- A cover round the sensors at the rear of a servo motor; it also carries the end lid. No load but its own screws.
- 3,000 a year, and taken off whenever a sensor is serviced.
- Datum: front face z 0 and the shaft axis, z rearward.
- In front: a rear shield, 112 round, with a spigot for a 104 bore, 6 long, with an O-ring. Its four M4 threads lie on a 113 circle, first at 22°, and take M4 x 20 screws with 7 mm heads, 10 mm deep.
- Behind, at z 46: a lid 110.4 across with a spigot for an 86 bore, 6 long, with an O-ring. Four M4 x 10 screws pass its 3 mm plate on a 102 circle, first at 45°.
- Inside: a board with leads beside it, out to 47.5 from the axis up to z 17; lead loops inside that to z 35.
- Coolant mist, IP65, about 100 °C. Outside width up to 130.

It is a thin, hollow shape with lugs and bosses, and 3,000 a year carry a die, so I cast it in A380 with 1° of draft. Only the two ends are turned.

The front bore is 104 and 6.5 deep, so the 6 mm spigot never bottoms. The wall is 4.8 mm nominal, and about 4 mm is left beside that bore.

Four lugs, 10 long, let M4 x 20 screws reach 10 mm into the shield. Behind each lug a flute a little over 9 mm wide lets the 7 mm head and the key pass. The inside wall follows the flutes, so they stay 2.5 to 2.8 mm thick and still clear the leads.

At the rear the wall turns in to an 86 bore for the lid. Four bosses there hold M4 threads 8.2 deep, for the 7 mm of screw that passes the lid.

The model, in build123d:

```python
"""Feedback cup."""

from math import cos, radians, sin, tan
from build123d import *

GRAVITY_DRAFT, DIE_DRAFT = 1.5, 1.0
DIE_STOCK = 0.5
SPIGOT_LENGTH = 6
TAP_DRILL = {2.5: 2.05, 3: 2.5, 4: 3.3, 5: 4.2, 6: 5.0}
CLEARANCE = {3: 3.4, 4: 4.5, 5: 5.5}
DRILL_POINT = 140
ROUND_D = 112
CUP_LENGTH = 46
LUG_CIRCLE = 113
LUG_FIRST = 22
LUG_D = 8.8
LUG_LENGTH = 10
FLUTE_D = 9.2
LID_CIRCLE, LID_FIRST, LID_THREAD = 102, 45, 8.2
CUP_REGISTER, LID_REGISTER, CUP_WALL, CUP_FLANGE = 104, 86, 4.8, 4
REAR_ROOM_D = 98
LOW = (Align.CENTER, Align.CENTER, Align.MIN)


def slope(length, angle):
    return length * tan(radians(angle))


def polar(r, angle):
    return r * cos(radians(angle)), r * sin(radians(angle))


def ring_of(circle, count, first=0):
    return [polar(circle / 2, first + 360 * k / count) for k in range(count)]


def outline(points, plane=Plane.XY):
    """A closed outline; a third number rounds that corner."""
    with BuildSketch(plane) as sketch:
        with BuildLine():
            Polyline(*[p[:2] for p in points], close=True)
        make_face()
        for radius in sorted({p[2] for p in points if len(p) > 2}):
            fillet([v for v in sketch.vertices() if any(p[2:] == (radius,) and abs(v.X - p[0]) + abs(v.Y - p[1]) < 1e-4 for p in points)], radius)
    return sketch.sketch


def section(contour):
    return outline(contour, Plane.XZ)


def tapped_hole(size, thread, drilled):
    """A blind tapped hole that goes down from the origin."""
    core = TAP_DRILL[size] / 2
    with BuildPart() as hole:
        revolve(section([(0, 0), (size / 2, 0), (size / 2, -thread), (core, -thread), (core, -drilled), (0, -drilled - slope(core, 90 - DRILL_POINT / 2))]), Axis.Z)
    return hole.part


def lug_outline(grow):
    """A screw lug on the X axis, round at the tip and spreading into the wall."""
    r, tip, root = LUG_D / 2 + grow, LUG_CIRCLE / 2 + LUG_D / 2 + grow, REAR_ROOM_D / 2 - 1
    return [(root, -r - 2.2), (tip, -0.83 * r, r - 0.15), (tip, 0.83 * r, r - 0.15), (root, r + 2.2)]


def drafted(shape, z0, z1, draft=GRAVITY_DRAFT):
    """A body of that outline which narrows from z0 to z1."""
    with BuildPart() as body:
        loft([outline(shape(slope(z1 - z0, draft)), Plane.XY.offset(z0)), outline(shape(0), Plane.XY.offset(z1))], ruled=True)
    return body.part


CUP_SOCKET_CUT = [(CUP_REGISTER / 2 + 0.4, 0), (CUP_REGISTER / 2, 1), (CUP_REGISTER / 2, SPIGOT_LENGTH + 0.5), (CUP_REGISTER / 2 - 6, SPIGOT_LENGTH + 0.5)]
CUP_MOUTH_CUT = [(LID_REGISTER / 2 + 0.4, CUP_LENGTH), (LID_REGISTER / 2, CUP_LENGTH - 1), (LID_REGISTER / 2, CUP_LENGTH - SPIGOT_LENGTH - 1)]


def feedback_cup_casting():
    s, length = DIE_STOCK, CUP_LENGTH + 2 * DIE_STOCK
    r_in, floor, r_mouth, lug = ROUND_D / 2 - CUP_WALL, CUP_LENGTH - CUP_FLANGE, LID_REGISTER / 2 - s, drafted(lug_outline, -s, LUG_LENGTH)
    with BuildPart() as room:
        revolve(section([(0, -s), (r_in + 0.3, -s), (r_in - slope(floor, DIE_DRAFT) - 0.1, floor, 1.5), (r_mouth + 3.5, floor, 1), (r_mouth + 3.2, CUP_LENGTH - SPIGOT_LENGTH),
                         (r_mouth, CUP_LENGTH - SPIGOT_LENGTH), (r_mouth - 0.3, CUP_LENGTH + s), (0, CUP_LENGTH + s)]), Axis.Z)
        # the wall follows the flutes; bosses take the lid's screws
        with Locations(*[(x, y, SPIGOT_LENGTH + 1) for x, y in ring_of(LUG_CIRCLE, 4, LUG_FIRST)]):
            Cone(FLUTE_D / 2 + 2.4, FLUTE_D / 2 + 3.4, floor - SPIGOT_LENGTH, align=LOW, mode=Mode.SUBTRACT)
        with Locations(*[(x, y, CUP_LENGTH - LID_THREAD - 4.5) for x, y in ring_of(LID_CIRCLE - 1, 4, LID_FIRST)]):
            Cone(3.5, 4.3, LID_THREAD + 1.5, align=LOW, mode=Mode.SUBTRACT)
    with BuildPart() as casting:
        with BuildSketch(Plane.XY.offset(-s)):
            Circle(ROUND_D / 2)
        extrude(amount=length, taper=DIE_DRAFT)
        with PolarLocations(0, 4, LUG_FIRST):
            add(lug)
        with Locations(*[(x, y, LUG_LENGTH) for x, y in ring_of(LUG_CIRCLE, 4, LUG_FIRST)]):
            Cone(FLUTE_D / 2, FLUTE_D / 2 + 0.7, length - LUG_LENGTH, align=LOW, mode=Mode.SUBTRACT)
        add(room.part, mode=Mode.SUBTRACT)
    return casting.part


with BuildPart() as cup:
    add(feedback_cup_casting())
    for cut, z in ((CUP_SOCKET_CUT, -2), (CUP_MOUTH_CUT, CUP_LENGTH + 2)):
        revolve(section([(0, z), (65, z), (65, cut[0][1]), *cut, (0, cut[-1][1])]), Axis.Z, mode=Mode.SUBTRACT)
    with Locations(*[(x, y, LUG_LENGTH) for x, y in ring_of(LUG_CIRCLE, 4, LUG_FIRST)]):
        Hole(CLEARANCE[4] / 2, LUG_LENGTH)
    with Locations(*[(x, y, CUP_LENGTH) for x, y in ring_of(LID_CIRCLE, 4, LID_FIRST)]):
        add(tapped_hole(4, LID_THREAD, LID_THREAD + 1.5), mode=Mode.SUBTRACT)

result = cup.part
```
